- One sheet of the 54 mm high stator stack in a three-phase servo motor with twelve coils and eight magnet poles.
- Inside it turns a rotor 28.2 mm across. A bearing of 28 mm must pass through the finished stack.
- Outside, a heated aluminium frame with a 55 mm bore (JS7) shrinks on and must grip every stack. It has one groove, 2.3 mm wide and 28.6 mm deep from the axis, at 15 degrees.
- A needle winds each coil from the bore: 50 turns of 0.56 mm wire. It needs a lane of 1.3 mm between neighbouring coils. Paper 0.25 mm thick lines the slots.
- Plastic insulators on the stack's ends have three pegs, 1.3 mm thick, 25.7 mm from the axis at 15, 135 and 255 degrees.
- Peak torque of the motor is 3.82 N m; field alternates at up to 300 Hz.
- About 2.2 million sheets a year.

At 300 Hz solid iron would heat up, so the stack is thin sheet. I stamp M400-50A, 0.5 mm thick and coated with baking varnish, in a progressive die: two million a year leaves no other process.

The ring stays in one piece. The slots open 2 mm to the bore, wide enough for the needle. The bore is 29 mm, which leaves 0.4 mm round the rotor and 0.5 mm round the bearing.

Each tooth is 4 mm wide. A wider one would carry flux more easily but take room from the copper. The yoke carries half a tooth's flux to each side, and so it can be about 1.9 mm at its thinnest, behind the slots.

The outside is 55.09 mm, held between 55.04 and 55.12 mm, so the frame grips by at least 0.025 mm. A tab 2 mm wide, behind the first tooth, enters the frame's groove and stops the stack from turning if heat slackens the grip. The peg holes also lie behind teeth, where the yoke is widest.

The part in FreeCAD (millimetres):

```python
"""Stator lamination."""

import math
import FreeCAD as App
import Part
from FreeCAD import Vector

TEETH, TOOTH_PHASE = 12, 15
STATOR_D, STATOR_BORE, SHRINK_FIT = 55, 29, 0.09  # the rear bearing passes the bore on its shaft
TAB_W = 2
TAB_H = 0.8
LAMINATION_T = 0.5
TOOTH_W, SLOT_MOUTH, TIP_R, SHOE_R, YOKE_R, PUNCH_R = 4, 2, 15.1, 15.7, 24.8, 0.25
PEG_R = 25.7
PEG_D = 1.3
PEG_PLAY = 0.15
TOOTH_ANGLES = [TOOTH_PHASE + k * 360 / TEETH for k in range(TEETH)]
HALF_SLOT = 180 / TEETH
ORIGIN, Z = Vector(0, 0, 0), Vector(0, 0, 1)


def polar(r, angle):
    return Vector(r * math.cos(math.radians(angle)), r * math.sin(math.radians(angle)), 0)


def tan(angle):
    return math.tan(math.radians(angle))


PEG_HOLES = [polar(PEG_R, a) for a in TOOTH_ANGLES[::4]]


def round_corners(plate):
    """Round the upright edges of a plate to the punch's radius."""
    return plate.makeFillet(PUNCH_R, [e for e in plate.Edges if e.BoundBox.ZLength > LAMINATION_T / 2])


def key_tab(play=0):
    """The stator's tab, behind the first tooth; with play, its groove in the frame."""
    length, width = 2 * TAB_W, TAB_W + play
    corner = Vector(STATOR_D / 2 + TAB_H + play - length, -width / 2, 0)
    tab = round_corners(Part.makeBox(length, width, LAMINATION_T, corner))
    return tab.rotated(ORIGIN, Z, TOOTH_PHASE)


def beside_slot(radius, across):
    """A point so far out along a tooth and so far from its middle, in the frame of the next slot, whose middle is x."""
    point = App.Rotation(Z, HALF_SLOT).multVec(Vector(radius, -across, 0))
    return point.x, point.y


def slot_corners(mouth_r):
    """One slot, anticlockwise from its mouth."""
    side = [(mouth_r, SLOT_MOUTH / 2), (TIP_R, SLOT_MOUTH / 2), beside_slot(SHOE_R, TOOTH_W / 2), beside_slot(YOKE_R, TOOTH_W / 2)]
    return [*[(x, -y) for x, y in side], (beside_slot(YOKE_R, YOKE_R * tan(HALF_SLOT))[0], 0), *side[::-1]]


SLOT_CORNERS = slot_corners(STATOR_BORE / 2 - 1)


def slot():
    points = [Vector(x, y, 0) for x, y in SLOT_CORNERS]
    outline = Part.Face(Part.makePolygon(points + points[:1]))
    return round_corners(outline.extrude(Vector(0, 0, LAMINATION_T)))


def stator_outline():
    # the disc's seam lies under the tab
    disc = Part.makeCylinder((STATOR_D + SHRINK_FIT) / 2, LAMINATION_T).rotated(ORIGIN, Z, TOOTH_PHASE)
    return disc.fuse(key_tab()).removeSplitter()


one_slot = slot()
cuts = [one_slot.rotated(ORIGIN, Z, a - HALF_SLOT) for a in TOOTH_ANGLES]
cuts.append(Part.makeCylinder(STATOR_BORE / 2, LAMINATION_T))
cuts += [Part.makeCylinder((PEG_D + PEG_PLAY) / 2, LAMINATION_T, p) for p in PEG_HOLES]
lamination = stator_outline().cut(cuts).removeSplitter()

result = lamination
Part.show(result)
```
